- Holds the hinged cover of an indoor switch box shut; snaps home by itself and is freed with one thumb, under 10 N.
- Sits on the outer face of the box's end wall, 3 mm thick, free for fixing from 30 mm above the back wall upward. Inside, the switch's crank sweeps across the fixing's place, 3 mm from the wall: nothing may stand out that far.
- Heights are from the back wall, projections from the end wall's outer face.
- The shut cover's edge projects 4 mm, between heights 108 and 124 mm.
- A keeper on the cover, 10 mm wide, lies between heights 124 and 126 mm and projects 7.5 mm. It arrives from above, moving toward the back wall.
- Must not rub on the shut cover.
- Dry indoor air; opened for every fuse change.
- 1,500 a year.

The keeper has to push something aside and then drop into it, so one springy leaf with a window does the whole job. I cut it from 0.8 mm stainless 301 strip, which needs no plating, and form the bends afterwards.

The leaf is 20 mm wide. It lies flat on the wall to height 70, then steps out to pass the cover's edge with 0.5 mm to spare. The window is 13 mm wide for the 10 mm keeper and ends 0.5 mm above it. Above that, a lip leans outward: it guides the keeper in and gives the thumb a hold.

The keeper's tip stands 3 mm beyond the leaf's inner face. Bending the leaf that far, 65 mm from the upper rivet, takes about 5.4 N. At the rivet hole that makes 5.4 x 65 / 1.8 = 195 MPa, low for spring strip. Two rivets, 14 mm apart, stop it turning. They are solid ones, with heads 1.8 mm high inside the wall, which leaves the crank 1.2 mm; a blind rivet's tail could jam it.

The part in build123d (millimetres):

```python
"""Catch."""

from math import cos, radians, sin
from build123d import *

LENGTH = 500
DEPTH = 122
PLATE = 3
END = LENGTH + PLATE
RIVET_HOLE = 3.1
COVER_T = 2
COVER_GAP = 2
COVER_END = END + COVER_GAP + COVER_T
CATCH_T = 0.8
CATCH_RIVETS = (47, 61)
KEEPER_W = 10


def polar(r, angle, origin=(0, 0)):
    return origin[0] + r * cos(radians(angle)), origin[1] + r * sin(radians(angle))


def outline(*points):
    """A face through (x, y) or (x, y, corner radius)."""
    with BuildSketch() as face:
        Polygon(*[p[:2] for p in points])
        for x, y, r in (p for p in points if len(p) == 3):
            fillet(face.vertices().sort_by_distance((x, y, 0))[0], r)
    return face.face()


def panel(x0, x1, y0, y1, *radius):
    (x0, x1), (y0, y1) = sorted((x0, x1)), sorted((y0, y1))
    return outline(*[(x, y, *radius) for x, y in ((x0, y0), (x1, y0), (x1, y1), (x0, y1))])


def discs(d, points):
    return [Pos(*p) * Face(Wire.make_circle(d / 2)) for p in points]


def strip(t, *points):
    """The section of a bent strip: its middle runs through (x, y) or (x, y, inside radius)."""
    at = [Vector(p[:2]) for p in points]
    normals = [(b - a).normalized().rotate(Axis.Z, 90) for a, b in zip(at, at[1:])]
    sides = {1: [], -1: []}
    for p, v, m, n in zip(points, at, normals[:1] + normals, normals + normals[-1:]):
        for side, corners in sides.items():
            corner = v + (m + n) * (side * t / 2 / (1 + m.dot(n)))
            corners.append((corner.X, corner.Y, *[r + t * (m.cross(n).Z * side < 0) for r in p[2:]]))
    return outline(*sides[-1], *sides[1][::-1])


def pierce(plane, faces, reach):
    """Cuts faces, sketched on plane, through the part being built, to reach on either side."""
    extrude([plane * face for face in faces], reach, both=True, mode=Mode.SUBTRACT)


t, r = CATCH_T, 4 * CATCH_T
out, top = COVER_END - END + 0.5 + t / 2, DEPTH + 2 * COVER_T + 0.5
lip = (out, top + 5)
with BuildPart() as catch:
    section = strip(t, (t / 2, CATCH_RIVETS[0] - 7), (t / 2, 70, r), (out, 100, r), (*lip, r), polar(14, 60, lip))
    extrude(Plane.XZ * section, KEEPER_W, both=True)
    window = panel(-KEEPER_W / 2 - 1.5, KEEPER_W / 2 + 1.5, DEPTH, top)
    pierce(Plane.YZ, [window] + discs(RIVET_HOLE, [(0, z) for z in CATCH_RIVETS]), 2 * out)

result = catch.part
```
